- Couples a fan motor's shaft to a plastic fan wheel that is moulded round this part.
- Torque 0.15 N·m, at 1,300 rpm. It must come off again if the motor is changed.
- Datum: the hub's outer end, towards the motor; mm.
- Shaft: 8 in diameter, entering to 16. A flat, 3 from the axis, runs along all of that length.
- Wheel: its boss, 26 across, grips the hub from 2 to 7. It must neither turn nor slide on it.
- The hub is fixed from the side, with a key between the wheel's blades. Nothing may stand out where the key comes in.
- The wheel's blades begin at radius 35.
- Dry or slightly damp air, 10 to 50 °C.
- 300,000 a year.

Hexagon bar gives the wheel flats to drive on without any milling. Aluminium 6061-T6 is light, turns quickly and holds a thread that plastic wouldn't. The hub is cut from 19 mm bar, bored, grooved, cross-drilled and tapped.

The bore is 8.03 mm, a close sliding fit on the shaft. An M4 set screw at 12.5 mm bears on the flat, 3.5 mm short of the shaft's tip. The torque presses the flat against the screw's end: 150 N·mm at about 1.25 mm is 120 N.

The 19 mm across flats also suits the screw. From the flat at 3 mm, a 6 mm screw ends at 9, just under the surface at 9.5. The thread is 5.5 mm long, nearly eight turns.

A groove 2 mm wide and 16 mm in diameter lies inside the wheel's boss. Plastic fills it and locks the hub lengthwise. The length of 19 mm covers the whole shaft end.

CAD program (CadQuery, mm):

```python
"""Hub."""

import math

import cadquery as cq

HUB_AF = 19
HUB_L = 19
HUB_GROOVE = (4, 2, 16)
SET_SCREW_AT = 12.5
SHAFT_D = 8

z, width, d = HUB_GROOVE
groove = (
    cq.Workplane("XY")
    .workplane(offset=z)
    .circle(HUB_AF)
    .circle(d / 2)
    .extrude(width)
)
set_screw = (
    cq.Workplane("XZ")
    .center(0, SET_SCREW_AT)
    .circle(2)  # M4
    .extrude(-HUB_AF)
)

hub = (
    cq.Workplane("XY")
    .polygon(6, HUB_AF / math.cos(math.radians(30)))
    .extrude(HUB_L)
    .cut(groove)
    .cut(cq.Workplane("XY").circle(SHAFT_D / 2 + 0.015).extrude(HUB_L))
    .cut(set_screw)
)

result = hub
```
